A stator core is pressed into its frame from the front, against shoulders at the rear. Something must now keep it from creeping forward again: six small pieces, one on the front end of each of six ribs.

The ribs' ends and the core's steel end ring lie in one plane. Measured from the shaft axis, the ring's outer radius is 289 mm. A rib's end face is 30 mm wide and reaches from 291 mm to the barrel's bore at 306 mm. It has an M6 thread, 16 mm deep, at 296.5 mm. The coils in front of the core reach out to 241 mm.

Take the wound core's 510 kg at 1 g along the shaft, as in hard braking on a truck: 5 kN in all, 0.83 kN on each piece. The air that passes can be damp. We'll use 3,000 a year.

Each piece has to reach from the rib's thread over the edge of the ring. A flat clip under one screw does it: 25 mm wide, 27 mm long and 6 mm thick, with a 6.6 mm hole.

The hole is off centre. The long end reaches in to radius 278 mm, so it covers 11 mm of the ring and stays 37 mm from the coils. The short end stops at 305 mm, just inside the barrel. Fitted the wrong way round, the long end would hit the barrel, so the mistake can't be made.

The ring pushes about 13 mm from the screw. Across the hole that gives 830 N x 13 / (18.4 x 6²/6) = 98 MPa, which S235 takes easily. Levered against its outer end, the clip pulls on the screw with some 2.1 kN, little for an M6.

It is sawn from flat bar, drilled and deburred, with no other machining. Zinc plating guards it against damp air.

The part in CadQuery (millimetres):

```python
"""Core stop.

The origin is the middle of the hole, 296.5 from the shaft axis, on the face that lies on the rib; +y points away from the shaft.
"""

import cadquery as cq

CLEAR = {3: 3.2, 3.5: 3.7, 5: 5.5, 6: 6.6, 8: 9, 10: 11, 12: 13.5, 20: 21}  # ISO 273 clearance holes
STOP_SCREW_M = 6
STOP_W = 25
STOP_T = 6
STOP_R0 = 278
STOP_R1 = 305
STOP_SCREW_R = 296.5

result = (
    cq.Workplane("XY", origin=(0, STOP_R0 - STOP_SCREW_R, 0))
    .box(STOP_W, STOP_R1 - STOP_R0, STOP_T, centered=(True, False, False))
    .faces(">Z")
    .workplane(origin=(0, 0, STOP_T))
    .hole(CLEAR[STOP_SCREW_M])
)
```
